Eight small clips hold two trim rods along the seam of our quadcopter's body, four clips to the rod on each side; that makes 160 a year.

Take the deck's top edge as the datum, x outward and z up. The rod is aluminium, 3 mm thick, its centre at x 1.7, z -0.4, and it runs along the edge and over two cross beams, whose tops lie at z -2. The longest run from clip to clip is 547 mm. The deck is 2 mm thick and ends at x 0. From the same edge the canopy's flank rises, leaning inward by 25 degrees from upright. An M3 button screw passes through it square to the surface, 7 mm up the slope, and already holds the canopy down; the clip goes under its head. The rod must not rattle at up to 55 turns a second. Outdoors, in rain and sun. The clip has to come off with the canopy screw and nothing else.

The canopy screw is there anyway, so the clip is a small saddle under its head with a toe that reaches down over the rod. Its profile has a slope, a hook and a groove, and at 160 a year I print it in nylon powder, lying on its side so that the profile is drawn in the layers.

The saddle is 2 mm thick and 7 mm wide, lies on the 25 degree flank and has a 3.4 mm hole. It ends 3.2 mm above the screw's centre, enough for the button head.

The groove is drawn with 0.02 mm a side, finer than the print holds, so a tight one is eased with a file. It is open below, so the clip drops on from above. Outside the rod 1.3 mm of nylon remains. The toe runs down to z -4, past the rod's underside, so the rod is caught between toe and deck edge and can't spring out sideways. Glue in the groove keeps it from dropping out below or rattling in the clip; rod and clips then come off together, once the four canopy screws on that side are out.

Held by the clips alone, the rod would rattle between them. Its longest run, 540 mm clear, swings up and down at 21 Hz if the clips let its ends turn and at 47 Hz if they hold them stiffly, and the rotors pass through that on the way to 55 turns a second. The deck's edge is only 0.2 mm beside it and the cross beams 0.1 mm below. So once the canopy screws are tight, 10 mm of butyl sealing putty is pressed in from below between rod and deck's edge, every 100 mm, and as much from outside between the rod and each beam. It stays soft and tacky outdoors and clings to both sides; silicone on a waxed edge would come off again, but it would also let go as the rod swings away.

A run of 100 mm swings at 21 x 5.4² = 612 Hz by itself. It weighs 2 g. Each rotor has two blades, which push up to 110 times a second, and to keep the run on its putty above 110 Hz the putty must give at least 0.96 N/mm. At a shear modulus of only 0.1 N/mm², a dab 10 mm long, 1.5 mm high and on average 0.5 mm thick gives 3 N/mm. With the four screws out, rod and clips pull off the putty by hand; fresh putty goes in when they are back on.

Before it flies, strap the quadcopter down, because at full speed its rotors lift about twice its weight, and run them slowly up to full speed with everyone well clear. They drown out a rattle, so once they stand still, look for rub marks on the rod, the deck's edge and the beams.

The model, in FreeCAD:

```python
"""Seam clip. A saddle under the canopy screw, whose toe holds the seam rod against the deck's edge. Between the clips butyl putty holds the rod."""

import math
import FreeCAD as App
import Part
from FreeCAD import Vector

M3_CLEAR = 3.4
TUBE = 20
BEAM_Z = 183
BEAM_TOP = BEAM_Z + TUBE / 2
DECK_T = 2
DECK_TOP = BEAM_TOP + DECK_T
FLANK_LEAN = 25
ROD_D = 3
ROD_OFF = 1.7
ROD_Z = 194.6
CLIP_W, CLIP_T, CLIP_SCREW = 7, 2, 7  # the screw stands CLIP_SCREW up the flank
CLIP_FACE = App.Placement(Vector(0, 0, 0), App.Rotation(Vector(0, 1, 0), 90 - FLANK_LEAN)) * App.Placement(Vector(-CLIP_SCREW, 0, 0), App.Rotation())  # where the screw meets the canopy's outside, with z pointing out

lean, rod_z = math.radians(FLANK_LEAN), ROD_Z - DECK_TOP
up, out = Vector(-math.sin(lean), 0, math.cos(lean)), Vector(math.cos(lean), 0, math.sin(lean))
top, toe = up * (CLIP_SCREW + 3.2), ROD_OFF + ROD_D / 2 + 1.3

profile = Part.makePolygon([
    up * 2.5,
    Vector(ROD_OFF, 0, rod_z),
    Vector(ROD_OFF, 0, -4),
    Vector(toe - 1, 0, -4),
    Vector(toe, 0, -3),
    Vector(toe, 0, 1),
    up * 3.2 + out * CLIP_T,
    top + out * CLIP_T,
    top,
    up * 2.5,
])
clip = Part.Face(profile).extrude(Vector(0, CLIP_W, 0))

# the rod's seat, open downwards
seat_r = ROD_D / 2 + 0.02
left, right = Vector(ROD_OFF - seat_r, 0, rod_z), Vector(ROD_OFF + seat_r, 0, rod_z)
down = Vector(0, 0, -2 * ROD_D)
arc = Part.Arc(left, Vector(ROD_OFF, 0, rod_z + seat_r), right).toShape()
sides = Part.makePolygon([right, right + down, left + down, left])
seat = Part.Face(Part.Wire([arc] + sides.Edges)).extrude(Vector(0, CLIP_W, 0))

clip = clip.cut(seat)
clip.translate(Vector(0, -CLIP_W / 2, 0))

screw = Part.makeCylinder(M3_CLEAR / 2, 4 * CLIP_T, Vector(0, 0, -2 * CLIP_T))
clip = clip.cut(screw.transformed(CLIP_FACE.toMatrix()))

result = clip
Part.show(result)
```
